At the end of its stroke a piston's anodised aluminium stem, 21.945 mm thick over its coat with a nose tapering to 19.8, pushes up into this ring. The ring must then hold back the oil under it, up to 20 bar above the oil over it. On the return stroke it must let about 90 cm³ of oil a second back down with hardly any loss.

It lives in a round room 32 mm across. Measured from the flat roof downwards, there are 8 mm to a retaining ring of 27.2 mm bore on which it can rest. The roof has a 24 mm hole on the axis, and a 2 mm bleed hole 14.7 mm from the axis that has to stay open while the ring seals. The stem can arrive almost 1 mm off centre. Everything runs in mineral oil from -5 to 60 °C. Make 800 a year.

A ring that floats can follow a stem that is off centre, and it can act as its own return valve. At 30 mm across it moves 1 mm each way, and at 7 mm high it lifts 1 mm. Trapped oil presses it to the roof; returning oil pushes it down.

I turn it from phosphor bronze, which slides well on the anodised stem. The 22 mm bore leaves 0.055 mm, and a mouth opening to 24 mm catches the nose.

On top only a face of 27 mm touches the roof. It covers the 24 mm hole and, when central, ends 0.2 mm inside the bleed hole's edge.

When the ring rests on its retainer, oil passes round it and through four notches in the underside, 6 wide and 1.5 deep. That is 36 mm², so 90 cm³/s flows at 2.5 m/s and, in oil at 40 °C, loses less than 0.1 bar. At -5 °C an ISO VG 32 oil is about 16 times as thick, and the 1 mm gaps over and round the ring and the notches together take about 0.5 bar. Until the oil warms, that costs about 45 N of the 630 N with which 5 bar drives a 40 mm piston, which I accept.

The model, in CadQuery:

```python
"""Cushion ring. It centres itself on the stem. Trapped oil lifts it onto its seat; returning oil drops it and passes round it, through the notches.
Z rises from the ring's underside at z = 0; the face that meets the roof is at z = RING_H."""

import cadquery as cq

LEAD_IN, EDGE_BREAK = 0.5, 0.3
RING_ROOM_D = 32
CUSHION_D = 22
RING_D = 30
RING_H = 7
RING_FACE_D, RING_STEP, RING_MOUTH_D, RING_MOUTH_L = 27, 1, 24, 1.8
NOTCH_W, NOTCH_DEPTH, NOTCH_ANGLES = 6, 1.5, (0, 90)


def low_edge(d, z, size=LEAD_IN):
    return [(d - 2 * size, z), (d, z + size)]


def high_edge(d, z, size=LEAD_IN):
    return [(d, z - size), (d - 2 * size, z)]


def high_mouth(d, z, size=LEAD_IN):
    return [(d, z - size), (d + 2 * size, z)]


RING_OUTSIDE = [*low_edge(RING_D, 0, EDGE_BREAK), *high_edge(RING_D, RING_H - RING_STEP), (RING_FACE_D, RING_H - RING_STEP), (RING_FACE_D, RING_H)]
RING_INSIDE = [(RING_MOUTH_D, 0), (CUSHION_D, RING_MOUTH_L), *high_mouth(CUSHION_D, RING_H, EDGE_BREAK)]


def half_section(outside, inside):
    return cq.Workplane("XZ").polyline([(d / 2, z) for d, z in outside + inside[::-1]]).close()


ring = half_section(RING_OUTSIDE, RING_INSIDE).revolve(360, (0, 0), (0, 1))
for angle in NOTCH_ANGLES:
    notch = cq.Workplane("XY").rect(RING_ROOM_D, NOTCH_W).extrude(NOTCH_DEPTH)
    ring = ring.cut(notch.rotate((0, 0, 0), (0, 0, 1), angle))

result = ring
```
